A hub motor's 7 mm lead has to cross above its own turning tyre, and this part keeps the two apart. Measure from the kingpin's axis and the underside of the horizontal plate above the wheel. The plate is 10 mm thick and 64 wide. It is flat to 46 mm from the axis, then bends down into the wheel's leg with an inside radius of 25.

The lead lies in a 13 mm slot along the plate's middle. At the axis it turns up through a 30 mm hole in the plate into a 14 mm bore. At the other end it slopes down at 45 degrees through the leg. The tyre is 55 wide, centred under the axis, and its top runs 8 mm below the plate. Four M6 button heads, 10.5 mm across and 3.3 high, stand under the plate, each 15.6 mm from the axis both along the slot and across it.

The part goes on from the side, with wheel and lead in place. The plate may be tapped. Expect wet floors and grit; 200 a year.

Only 8 mm separates plate and tyre, so this wants to be thin sheet. 1.5 mm leaves 6.5 mm to the tyre. I use 304, laser-cut with one bend, because it lives in the wheel's spray and needs no coating.

A strip 19 mm wide covers the 13 mm slot with 3 mm to spare on each side. It can't be much wider, as the M6 heads stand 0.8 mm from its edges. It runs 10 mm past the axis, so it also lies under the lead where that turns up into the bore. Beside it the 30 mm hole stays open by 5.5 mm, too little for the 7 mm lead. At the leg it bends down 45 degrees, along the lead's own slope, and carries on for 10 mm.

With the wheel in place, no key reaches a screw over the tyre. Two wings, 60 mm across, carry M4 screws 42 mm from the axis and 21 to each side, clear of the tyre's flank. The wings stop at 46 mm, where the plate's flat ends. Slits 2 mm wide part them from the strip, so that only the strip bends.

The part in CadQuery (millimetres):

```python
"""Lead guard. The kingpin's axis is x = y = 0, and the leg lies toward -x. z = 0 is the guard's lower face; the plate's underside is at z = 1.5."""

import math

import cadquery as cq

SIDES = (1, -1)
CLEAR = {2.5: 2.9, 3: 3.4, 4: 4.5, 5: 5.5, 6: 6.6, 8: 9}  # ISO 273 medium
LEG_X = 71
CARRIER_R = 25
GUARD_W, GUARD_T, GUARD_REACH, GUARD_NOSE, GUARD_WINGS = 19, 1.5, 42, 10, (18, 60)  # carries the lead over the tyre
GUARD_SCREWS = [(-GUARD_REACH, s * 21) for s in SIDES]  # beside the tyre, so that the guard goes on after motor and lead
BEND_R, BEND_ANGLE, LIP = 2 * GUARD_T, 45, 10


def on_bend(r, angle):
    """Point (x, z) at radius r about the bend's axis, angle degrees into the bend."""
    a = math.radians(angle)
    return -GUARD_REACH - r * math.sin(a), -BEND_R + r * math.cos(a)


root = 2 * GUARD_T - GUARD_REACH

# the wings end where the carrier's bend begins
wings = (
    cq.Workplane("XY")
    .box(*GUARD_WINGS, GUARD_T, centered=(False, True, False))
    .edges("|Z")
    .fillet(4)
    .translate((CARRIER_R - LEG_X, 0, 0))
)

# relief beside the bend
relief = (
    cq.Workplane("XY")
    .box(GUARD_WINGS[0], GUARD_W + 4, GUARD_T, centered=(False, True, False))
    .translate((root - GUARD_WINGS[0], 0, 0))
)

strip = (
    cq.Workplane("XZ")
    .moveTo(GUARD_NOSE, 0)
    .lineTo(-GUARD_REACH, 0)
    .threePointArc(on_bend(BEND_R, BEND_ANGLE / 2), on_bend(BEND_R, BEND_ANGLE))
    .polarLine(LIP, 180 + BEND_ANGLE)
    .polarLine(GUARD_T, 90 + BEND_ANGLE)
    .polarLine(LIP, BEND_ANGLE)
    .threePointArc(on_bend(BEND_R + GUARD_T, BEND_ANGLE / 2), (-GUARD_REACH, GUARD_T))
    .lineTo(GUARD_NOSE, GUARD_T)
    .close()
    .extrude(GUARD_W / 2, both=True)
)

screws = cq.Workplane("XY").pushPoints(GUARD_SCREWS).circle(CLEAR[4] / 2).extrude(GUARD_T)

result = wings.cut(relief).union(strip).cut(screws)
```
